The little finger of a powered hand sits beside the palm frame and needs a carrier. 100 a year.

Datum: x outward from the frame's side face, y from its palm-side face toward the back, z up from its lower edge.

- Finger: knuckle axis at x 9.8, y 5.5, z 37, splayed outward 9 degrees. Its base is 16.6 wide and seats 9 below the axis. Two prongs, 2.6 to 7.4 either side of the middle, reach 5.3 below the seat, from y 2.5 to 7.44. Each has an M2 thread along y, 5 from the middle and 11.8 below the axis. A 2 mm peg, 1.5 long, stands at y 12.3.
- Frame: M2 threads along x at y 13.5, z 5 and y 13.8, z 19.5.
- A motor 10 across sticks 8 out of the frame at y 6, z 13. Its terminals stand 0.95 off its upper side, and its lead turns back into the frame above it.
- A cover plate lies on y 0, with an M1.6 screw at x 10.1, z 13.
- The finger's flat lead, 0.6 thick, enters the frame at z 19 to 23.5.

An overload turns the finger about its knuckle with up to 2.1 N m. It may come as a push on the middle joint, 44.5 further up the finger.

The piece has to hold a tilted seat, a groove and a motor pocket in true relation, so it is milled from a 7075-T6 block 17.5 mm deep and anodised.

The prongs drop into a 5 mm groove with 0.06 mm of play. Two M2 screws come in from the back and pull them against a 4 mm wall. The web in front of the groove is only 0.94 mm where the lead's channel crosses it, and the screws do not load it. A 2.1 mm hole in the seat takes the peg.

Two M2 cap screws along x hold the arm to the frame, 14.5 mm apart. The overload, as a push of 2.1 N m / 44.5 mm = 47 N on the middle joint, acts 69 mm above the midpoint between them. It puts 47 N x 69 mm / 14.5 mm + 47 N / 2 = 247 N across the upper one, or 137 MPa on a core of 1.8 mm². A stainless screw of class 70 bears that: it yields at about 260 MPa in shear. Their heads are sunk below the outer face.

The motor's end gets a 10.2 mm pocket, 8.5 deep, with a side hole for its terminals. The lead lies in a channel 1.5 mm deep in the front face, under the cover plate.

The model, in FreeCAD:

```python
"""Little finger arm. It carries the little finger beside the frame and covers the end of the frame's motor. The brief's datum lies at x 27.5, y -13.5, z 14 here."""

import math
import FreeCAD as App
import Part
from FreeCAD import Vector

MODULE = 0.5
TEETH = 19
WORM_PITCH_D = 5.5
CENTRES = (MODULE * TEETH + WORM_PITCH_D) / 2
MOTOR_D = 10
MOTOR_FRONT = 7.5
GEARHEAD = 16
SHORT_MOTOR = 15
LEAD_IN = 0.3
BULB = ((-9, 0.5, 8.3), (-4, 0.8, 8.7), (1, 1.8, 8.8), (6, 3.7, 8.3), (10.5, 5.6, 6.9))  # z, y and radius of the finger base's round sections
BASE_HALF = BULB[0][2]
BASE_FRONT = -5.5
BASE_SEAT = -9
TANG_FRONT = -3
TANG_BACK = 2
TANG_END = -14.3
TANG_OUTER = 7.4
TANG_PLAY = 0.06
CLAMP_SCREW, TANG_SCREW = (4.5, -7.4), (5, -11.8)  # x and z of the M1.6 and M2 pairs
PEG_D, PEG_Y, PEG_HEIGHT = 2, 6.8, 1.5  # the peg under a base places it along its groove
PALM_X = 2
PALM_HALF = 25.5
PALM_RIGHT = PALM_X + PALM_HALF
PAD_FRONT = -13.5
PAD_WINDOW = (16, 33, 43)  # left edge, bottom and top of the way for two leads
LITTLE_AT, LITTLE_SPLAY = (37.3, PAD_FRONT - BASE_FRONT, 51), 9
ARM_BACK, ARM_SCREWS, ARM_SCREW_SEAT, ARM_PLATE_SCREW = 4, ((0, 19), (0.3, 33.5)), 33.8, (37.6, 27)
ARM_EDGE = ((31, 12, 4), (37, 17.5, 5), (38, 22, 1.6), (41.5, 22, 1), (41.5, 33, 12))  # ulnar outline: x, z, radius
SWIVEL_AT = (-3, -15, 27)
X, Y, Z = Vector(1, 0, 0), Vector(0, 1, 0), Vector(0, 0, 1)
SIDES = (-1, 1)
PITCHES = {1.6: 0.35, 2: 0.4, 2.5: 0.45, 3: 0.5}


def outline(y, *corners):
    """A closed face at y through corners (x, z) or (x, z, radius)."""
    points = [Vector(c[0], y, c[1]) for c in corners]
    stops = []
    for i, corner in enumerate(corners):
        p = points[i]
        if len(corner) == 2:
            stops.append([p])
            continue
        radius = corner[2]
        u = (points[i - 1] - p).normalize()
        v = (points[(i + 1) % len(points)] - p).normalize()
        half = u.getAngle(v) / 2
        reach = radius / math.tan(half)
        middle = p + (u + v).normalize() * (radius / math.sin(half) - radius)
        stops.append([p + u * reach, middle, p + v * reach])
    edges = []
    for before, here in zip(stops[-1:] + stops[:-1], stops):
        edges.append(Part.LineSegment(before[-1], here[0]).toShape())
        if len(here) == 3:
            edges.append(Part.Arc(*here).toShape())
    return Part.Face(Part.Wire(edges))


def drill(part, bores):
    """Cuts holes into the part. A bore is (kind, at, along, d, depth)."""
    # kind: drill, flat, tap (depth of thread) or sink
    for kind, at, along, d, depth in bores:
        if kind == "sink":
            part = part.cut(Part.makeCone(d / 2, d / 2 - depth, depth, at, along))
        else:
            part = part.cut(Part.makeCylinder(d / 2, depth, at, along))
        if kind == "tap":
            part = part.cut(Part.makeCylinder((d - PITCHES[d]) / 2, depth + 2 * PITCHES[d], at, along))
    return part


def with_lead_in(bore, size=LEAD_IN):
    kind, at, along, d, depth = bore
    return [bore, ("sink", at, along, round(d + 2 * size, 2), size)]


def point(place, x, y, z):
    return place.multVec(Vector(x, y, z))


def way(place, direction):
    return place.Rotation.multVec(direction)


def seen(place, x, z):
    """x and z in the palm of a point of a digit's base."""
    p = point(place, x, 0, z)
    return p.x, p.z


LITTLE = App.Placement(Vector(*LITTLE_AT), App.Rotation(Y, LITTLE_SPLAY))


def base_screws(place, *kinds):
    """Where a base's pairs of screws lie in the palm: x, z and thread."""
    return [(*seen(place, s * x, z), d) for (x, z), d in ((CLAMP_SCREW, 1.6), (TANG_SCREW, 2)) if d in kinds for s in SIDES]


def peg_hole(place):
    return with_lead_in(("drill", point(place, 0, PEG_Y, BASE_SEAT), way(place, Z * -1), PEG_D + 0.1, PEG_HEIGHT + 0.3))


CLEARANCE = {1.6: 1.8, 2: 2.2, 2.5: 2.7, 3: 3.2}
THREAD_DEPTH = {1.6: 4.2, 2: 4.3, 3: 5.5}  # under the cover plate
LITTLE_SCREW_SEAT, ARM_CHANNEL = LITTLE_AT[1] + TANG_BACK + 4, 1.5
ARM_MOTOR_ROOM = SWIVEL_AT[0] + MOTOR_FRONT + GEARHEAD + SHORT_MOTOR + 0.5 - PALM_RIGHT
ARM_BORES = [("flat", Vector(PALM_RIGHT, SWIVEL_AT[1] + CENTRES, SWIVEL_AT[2] + MOTOR_D / 2 + 0.4), X, 3.5, ARM_MOTOR_ROOM),
             ("flat", Vector(PALM_RIGHT, SWIVEL_AT[1] + CENTRES, SWIVEL_AT[2]), X, MOTOR_D + 0.2, ARM_MOTOR_ROOM),
             *[("drill", Vector(PALM_RIGHT, y, z), X, CLEARANCE[2], ARM_SCREW_SEAT - PALM_RIGHT) for y, z in ARM_SCREWS],
             *[("flat", Vector(45, y, z), X * -1, 4.1, 45 - ARM_SCREW_SEAT) for y, z in ARM_SCREWS],
             *[(kind, Vector(x, ARM_BACK, z), Y * -1, d, ARM_BACK - y) for x, z, _ in base_screws(LITTLE, 2) for kind, d, y in (("flat", 4.2, LITTLE_SCREW_SEAT), ("drill", CLEARANCE[2], LITTLE_AT[1] + TANG_BACK - 0.5))],
             ("tap", Vector(ARM_PLATE_SCREW[0], PAD_FRONT, ARM_PLATE_SCREW[1]), Y, 1.6, THREAD_DEPTH[1.6])]

x, z = seen(LITTLE, -BASE_HALF, BASE_SEAT)
lead_x, lead_z = seen(LITTLE, 0, TANG_SCREW[1])[0], PAD_WINDOW[1] + 0.3

arm = outline(ARM_BACK, (PALM_RIGHT, ARM_EDGE[0][1]), *ARM_EDGE, seen(LITTLE, BASE_HALF, BASE_SEAT), (PALM_RIGHT, z + (x - PALM_RIGHT) * math.tan(math.radians(LITTLE_SPLAY)))).extrude(Vector(0, PAD_FRONT - ARM_BACK, 0))
tang_room = Part.makeBox(50 - PALM_RIGHT, TANG_BACK - TANG_FRONT, 12, Vector(PALM_RIGHT, LITTLE_AT[1] + TANG_FRONT - TANG_PLAY, seen(LITTLE, TANG_OUTER, TANG_END)[1] - 0.3))
arm = arm.cut(tang_room)
channel = outline(PAD_FRONT + ARM_CHANNEL, (PALM_RIGHT, lead_z), (lead_x + 3.6, lead_z, 5), (lead_x + 3.6, 50), (lead_x - 1.4, 50), (lead_x - 1.4, lead_z + 3.2, 2), (PALM_RIGHT, lead_z + 3.2)).extrude(Vector(0, -3, 0))
arm = arm.cut(channel)
arm = drill(arm, [*ARM_BORES, *peg_hole(LITTLE)])

result = arm.removeSplitter()
Part.show(result)
```
